- Lifts one corner of a 32 g indoor toy quadcopter; this type turns clockwise seen from above.
- Datum: top face of the motor can, on the shaft's axis.
- The steel shaft is 1.0 mm thick, plain and round, and ends 5.0 mm above the datum.
- Needed: 8 g of lift at 23,000 rpm for about 0.41 mN·m. Top speed is 32,000 rpm at 0.78 mN·m.
- Free space round the axis: radius 25 mm.
- It must not rub on the can, and users replace it by hand.
- The other two rotors turn the opposite way. Clockwise positions are marked on the craft with one dot, the others with two.
- It touches walls and furniture now and then.
- Two per craft, 400,000 a year.

Lift for little power calls for a large disc, so I use two blades 45 mm across in the 50 mm available. The blade is widest, 6.7 mm, at a radius of 12. Its angle falls from 32° at the root to 12° at the tip, as the tip moves faster. Lift and torque are to be tested.

PA6 bends when it touches furniture. At 32,000 rpm a blade of about 0.084 g, centred 12 mm out, pulls with 11 N. On a root of about 2.0 mm² that is about 5.5 MPa, which is low for nylon.

The hub grips the shaft between three flats, 0.91 mm across, which the shaft crushes. The bore is 4.4 deep, so its shoulder stops the hub 0.6 above the can. A 0.6 hole through the top lets air out. One raised dot on each blade matches the mark on the craft.

The model, in build123d:

```python
"""Propeller A, upright, from the underside of its hub on the shaft's axis: 0.6 above the can's top face. MOTOR_Z and PROP_Z are heights above the craft's feet."""

import math
from build123d import *

DRAFT = 1
LEAN = math.tan(math.radians(DRAFT))
PRESS = 0.09
ON_FLOOR = (Align.CENTER, Align.CENTER, Align.MIN)
CAN_L = 15
MOTOR_Z = 6.5
SHAFT_D, SHAFT_OUT = 1, 5
PROP_Z, HUB_H, HUB_D, NECK_H, NECK_D, BLADE_Z, BLADE_EDGE = 22.1, 6.3, 3.5, 2.7, 3.2, 4.1, 0.5
PROP_BORE, PROP_GRIP, PROP_VENT = SHAFT_D + 0.04, SHAFT_D - PRESS, 0.6  # round the shaft, and between three flats that it crushes
BLADE = [(0.9, 2.6, 32, 0.95), (3, 3.6, 30, 0.9), (6, 5.3, 26, 0.85), (9, 6.4, 22, 0.82), (12, 6.7, 19, 0.8), (15, 6.4, 16, 0.8),
         (18, 5.5, 14, 0.78), (20.3, 4.2, 13, 0.75), (21.8, 2.7, 12, 0.72), (22.5, 1.1, 12, 0.62)]
CAMBER = 0.04  # of the chord
DOTS, DOT_D, DOT_H, DOT_PITCH = {-1: 1, 1: 2}, 0.9, 0.3, 1.5
BLADE_DOT_R = 6


def ribbed_bore(bore, grip):
    """A hole with three flats, which the pin crushes."""
    with BuildSketch() as hole:
        Circle(bore / 2)
        RegularPolygon(grip / 2, 3, major_radius=False, mode=Mode.INTERSECT)
    return hole.sketch


def blade_section(chord, angle, thick, hand):
    """Trailing edge, middle and leading edge of the camber line, and half the thickness at each."""
    c, s = math.cos(math.radians(angle)), math.sin(math.radians(angle))
    return [(hand * u * chord * c, BLADE_Z + u * chord * s + rise, t / 2) for u, rise, t in ((-0.5, 0, BLADE_EDGE), (0, CAMBER * chord, thick), (0.5, 0, BLADE_EDGE))]


hand = -1

with BuildPart() as blade:
    for r, *row in BLADE:
        line = blade_section(*row, hand)
        upper, lower = ([(y, z + way * t) for y, z, t in line] for way in (1, -1))
        with BuildSketch(Plane.YZ.offset(r)):
            with BuildLine():
                ThreePointArc(*upper)
                Line(upper[2], lower[2])
                ThreePointArc(*lower[::-1])
                Line(lower[0], upper[0])
            make_face()
    loft()
    with Locations(*((BLADE_DOT_R + k * DOT_PITCH, 0, BLADE_Z + 0.2) for k in range(DOTS[hand]))):
        Cylinder(DOT_D / 2, 0.5 + DOT_H, align=ON_FLOOR)
with BuildPart() as prop:
    with BuildSketch(Plane.XZ) as hub:
        Polygon((0, 0), (NECK_D / 2 - NECK_H * LEAN, 0), (NECK_D / 2, NECK_H), (HUB_D / 2, NECK_H + 0.1), (HUB_D / 2, HUB_H), (0, HUB_H), align=None)
        fillet(hub.vertices().group_by(Axis.Y)[-1].sort_by(Axis.X)[-1], 0.4)
    revolve(axis=Axis.Z)
    with PolarLocations(0, 2):
        add(blade.part)
    with BuildSketch():
        add(ribbed_bore(PROP_BORE, PROP_GRIP))
    extrude(amount=MOTOR_Z + CAN_L + SHAFT_OUT - PROP_Z, mode=Mode.SUBTRACT)  # the shaft's end stops on the shoulder
    Cylinder(PROP_VENT / 2, HUB_H, align=ON_FLOOR, mode=Mode.SUBTRACT)
    Cone(PROP_BORE / 2 + 0.3, PROP_VENT / 2, 0.5, align=ON_FLOOR, mode=Mode.SUBTRACT)

result = prop.part
```
